Three infrared obstacle sensors look out through the dark bumper window of a robot vacuum cleaner. Design the piece that holds their boards in line.

Datum: robot centre, bearings from the nose, z from the lid toward the floor. The boards are 41.6 x 7.6 x 1.0 mm with round ends and stand upright, inner face at radius 160, centred at z 25.7, at 0 and ±42 degrees. On each, emitter and receiver sit 3.6 mm either side of the middle. The middle board also has two dock receivers, 12.1 mm either side, which must each see mainly their own half of the room.

The window's inner face is at radius 173.7 and throws light back. At the carrier's height the bumper can come in to radius 168.5. Three chassis bosses end at z 31.5, for 2.9 mm screws: radius 156.2 at 0 degrees, 156.5 at ±57. Once the boards are in, two ribs on the shell stand 0.2 mm off the lid-side edge of each. 100,000 a year.

Stray light matters more than strength here, so the material is black ABS, injection moulded in one piece; three separate holders would each need aligning.

The base is an arc 2 mm thick and 14.5 mm wide, stiffened by short curved ribs. Each board drops between two posts into slots that are 1.4 mm wide and 42 mm from end to end at the mouth, and lands on the base. Slots that fit the nominal board closely, and narrow to 0.94 mm, would grip it without a rib, but 1.0 mm board can be 1.1 mm thick and would jam in them before it lands. So each slot is still 1.22 mm wide at the base, and has a pointed rib there, 0.4 mm high, for the board to crush. The rib presses the board against the slot's inner wall, which keeps its inner face within 0.1 mm of radius 160. Beside the thickest board the crushed rib has 0.12 mm. The rib's tip leaves 1.11 mm at the mouth, so that this board enters freely, and 0.82 mm at the base, which still grips a board of 0.9 mm. In length a board has 0.3 mm of play. No board needs a screw, as the shell's ribs keep it in.

Between emitter and receiver stands a barrier 1.3 mm thick. It runs out to radius 167.9, as far as the bumper allows, and ends in a head 4.2 mm wide that blocks the window's reflection. The base runs out beneath it, to radius 168.2 at the corners, 0.3 mm short of the bumper. Two more walls, 7.2 mm either side of the middle, enclose the pair. On the middle board the same walls shade each dock receiver from the far side. All slots and walls point one way, so the mould needs no slide. The posts' outer corners reach radius 163.9, so the arc's outer edge lies at 164; at 163.5 they would overhang it by 0.4 mm and leave a small undercut.

The part in CadQuery (millimetres):

```python
"""Sensor carrier."""

import math
import cadquery as cq


def polar(r, angle, centre=(0, 0)):
    return (centre[0] + r * math.cos(math.radians(angle)), centre[1] + r * math.sin(math.radians(angle)))


def both(*points):
    """Each point and its mirror image on the other side of the centre line."""
    return [(x, side * y) for x, y in points for side in (1, -1)]


def ahead(r, bearing):
    """A point at a bearing from straight ahead, positive to the left."""
    return polar(r, 180 - bearing)


THIN = 2.0
DRAFT = 1.0
DEEP_DRAFT = 0.6
CLEAR = 3.2
IR_HOLE_Y = 17
IR_W = 7.6
IR_T = 1.0
IR_EYE_Y = 3.6
BACKSTOP_R = 168.4
CARRIER_Z, CARRIER_POSTS, EYE_R, EYE_BEARINGS = 31.5, [ahead(156.2, 0), *both(ahead(156.5, 57))], 160, (0, 42, -42)


def sector(r0, r1, bearing0, bearing1, z0, z1):
    """Part of a ring about the robot's centre, between two bearings; it narrows from z0 down to z1."""
    inset = (z0 - z1) * math.tan(math.radians(DRAFT))
    ring = (
        cq.Workplane("XZ")
        .polyline([(r0, z0), (r1, z0), (r1 - inset, z1), (r0 + inset, z1)])
        .close()
        .revolve(360, (0, 0), (0, 1))
    )
    wedge = (
        cq.Workplane("XY", origin=(0, 0, z0))
        .polyline([(0, 0), ahead(400, bearing0), ahead(400, bearing1)])
        .close()
        .extrude(z1 - z0, taper=DRAFT)
    )
    return ring.intersect(wedge)


def rim_frame(r, bearing, z=0):
    """x points outward at that bearing."""
    return cq.Workplane(cq.Plane(origin=(*ahead(r, bearing), z), xDir=(*ahead(1, bearing), 0), normal=(0, 0, 1)))


top = CARRIER_Z - THIN
depth = IR_W + 1

body = sector(149.5, 164, -60, 60, CARRIER_Z, top)  # out past the posts' corners
for s in (1, -1):
    for a, b in ((10, 32), (52, 59.5)):
        body = body.union(sector(161.3, 163.3, s * a, s * b, top, top - 9))

for bearing in EYE_BEARINGS:
    r = EYE_R + IR_T / 2
    place = rim_frame(r, bearing, top)
    holders = (
        place.pushPoints([(-0.4, s * (IR_HOLE_Y + 2.2)) for s in (1, -1)])
        .rect(4.6, 6)
        .extrude(-depth, taper=DEEP_DRAFT)
    )
    slot = (
        rim_frame(r, bearing, top - depth)
        .center(0.1, 0)
        .rect(IR_T + 0.4, 2 * IR_HOLE_Y + IR_W + 0.4)
        .extrude(depth, taper=DEEP_DRAFT)
    )
    body = body.union(holders).cut(slot)

    # the board crushes a pointed rib in each slot, which presses it against the inner wall
    tip = IR_T / 2 - 0.19
    for y in (-IR_HOLE_Y - 2.2, IR_HOLE_Y + 2.2):
        rib = (
            rim_frame(r, bearing, top)
            .polyline([(tip, y), (tip + 1, y - 0.5), (tip + 1, y + 0.5)])
            .close()
            .extrude(-depth, taper=DEEP_DRAFT)
        )
        body = body.union(rib)

    # the barrier's head stops the window's reflection; the walls beside the pair also shade each dock receiver from the other side
    start, reach, wall = IR_T / 2 + 0.3, BACKSTOP_R - EYE_R - IR_T, 2 * IR_EYE_Y
    roof = (
        rim_frame(r, bearing, CARRIER_Z)
        .center((reach + 0.1) / 2, 0)
        .rect(reach + 0.1, 2 * (wall + 1))
        .extrude(-THIN, taper=DRAFT)
    )
    baffles = (
        place.pushPoints([((start + reach) / 2, y) for y in (-wall, 0, wall)])
        .rect(reach - start, 1.3)
        .extrude(-depth, taper=DEEP_DRAFT)
    )
    head = place.center(reach - 0.65, 0).rect(1.3, 4.2).extrude(-depth, taper=DEEP_DRAFT)
    body = body.union(roof).union(baffles).union(head)

holes = cq.Workplane("XY", origin=(0, 0, top)).pushPoints(CARRIER_POSTS).circle(CLEAR / 2).extrude(THIN)

result = body.cut(holes)
```
